Background: in a small geared drive, a brushed motor turns an acetal crown gear at right angles to it. The pinion on the motor's shaft is the first gear of the train, and runs at up to about 7,000 rpm in light grease.

Requirements, measured back from the end of the motor's shaft:
- The shaft is 2 mm steel, knurled to 2.15 mm with 12 teeth from 1 to 5 mm. The motor's front boss begins at 7.4 mm.
- The crown gear has 26 face teeth to suit 8 teeth of module 0.5 at 20 degrees, with a profile shift of 0.4. They cross the pinion between 0.95 and 1.95 mm.
- The roots of the crown's teeth lie 2.8 mm from the motor's axis.
- It must pass the motor's stall torque at 5 V, 3 mN m, without slipping.
- 40,000 a year.

Nylon runs quietly and wears well against an acetal crown, and at this size and number it is moulded.

The eight teeth follow from the crown gear. With the profile shift their tips come out nearly pointed, so I trim them to leave a land of 0.15 mm. That puts them at 2.63 mm radius, 0.17 mm clear of the crown's roots. The teeth are 4 mm long, though only 1 mm is in mesh, so small errors in pressing depth don't matter.

The bore is 1.95 mm right through. It is 0.05 mm tight on the plain shaft and 0.2 mm on the knurl, which bites into the nylon and carries the torque. At the tooth roots only 0.6 mm of wall surrounds the bore, so a plain hub, 3.4 mm across and 2.5 mm long, follows the teeth and lengthens the grip. The pinion ends at 6.5 mm, 0.9 mm short of the motor's boss.

CAD program (FreeCAD, mm):

```python
"""Motor pinion. The end of the motor's shaft lies on z = 0."""

from math import acos, cos, pi, radians, sin, tan
import FreeCAD as App
import Part
from FreeCAD import Vector

DOWN = Vector(0, 0, -1)
CASE_T = 18.8
MODULE, PRESSURE, BACKLASH, TIP_LAND = 0.5, radians(20), 0.1, 0.15
MOTOR_PINION = (8, 0.4, 1, 1.3)
PINION_FACE, PINION_HUB_D, PINION_HUB_L, PINION_BORE = 4, 3.4, 2.5, 1.95


def polar(r, angle):
    return Vector(r * cos(angle), r * sin(angle), 0)


def involute(angle):
    return tan(angle) - angle


def half_tooth(teeth, shift, radius):
    """Half the angle that a tooth spans at this radius."""
    pitch = MODULE * teeth / 2
    return (pi / 2 + 2 * shift * tan(PRESSURE)) / teeth - BACKLASH / (4 * pitch) + involute(PRESSURE) - involute(acos(min(1, pitch * cos(PRESSURE) / radius)))


def gear_outline(teeth, shift, addendum, dedendum):
    """An involute spur gear with a tooth toward -x."""
    pitch = MODULE * teeth / 2
    root, tip = pitch - MODULE * (dedendum - shift), pitch + MODULE * (addendum + shift)
    while 2 * tip * half_tooth(teeth, shift, tip) < TIP_LAND:
        tip -= 0.01
    start = max(root, pitch * cos(PRESSURE))
    middle = (start + tip) / 2
    tooth = lambda k, side, r: polar(r, pi + 2 * pi * k / teeth + side * half_tooth(teeth, shift, r))
    outline = []
    for k in range(teeth):
        if start > root:
            outline.append(Part.LineSegment(tooth(k, -1, root), tooth(k, -1, start)))
        outline.append(Part.Arc(tooth(k, -1, start), tooth(k, -1, middle), tooth(k, -1, tip)))
        outline.append(Part.LineSegment(tooth(k, -1, tip), tooth(k, 1, tip)))
        outline.append(Part.Arc(tooth(k, 1, tip), tooth(k, 1, middle), tooth(k, 1, start)))
        if start > root:
            outline.append(Part.LineSegment(tooth(k, 1, start), tooth(k, 1, root)))
        outline.append(Part.LineSegment(tooth(k, 1, root), tooth(k + 1, -1, root)))
    return Part.Face(Part.Wire([curve.toShape() for curve in outline]))


pinion = gear_outline(*MOTOR_PINION).extrude(DOWN * PINION_FACE)
hub = Part.makeCylinder(PINION_HUB_D / 2, PINION_HUB_L, Vector(0, 0, -PINION_FACE), DOWN)
pinion = pinion.fuse(hub).removeSplitter()
pinion = pinion.cut(Part.makeCylinder(PINION_BORE / 2, CASE_T, Vector(0, 0, -CASE_T / 2)))

result = pinion
Part.show(result)
```
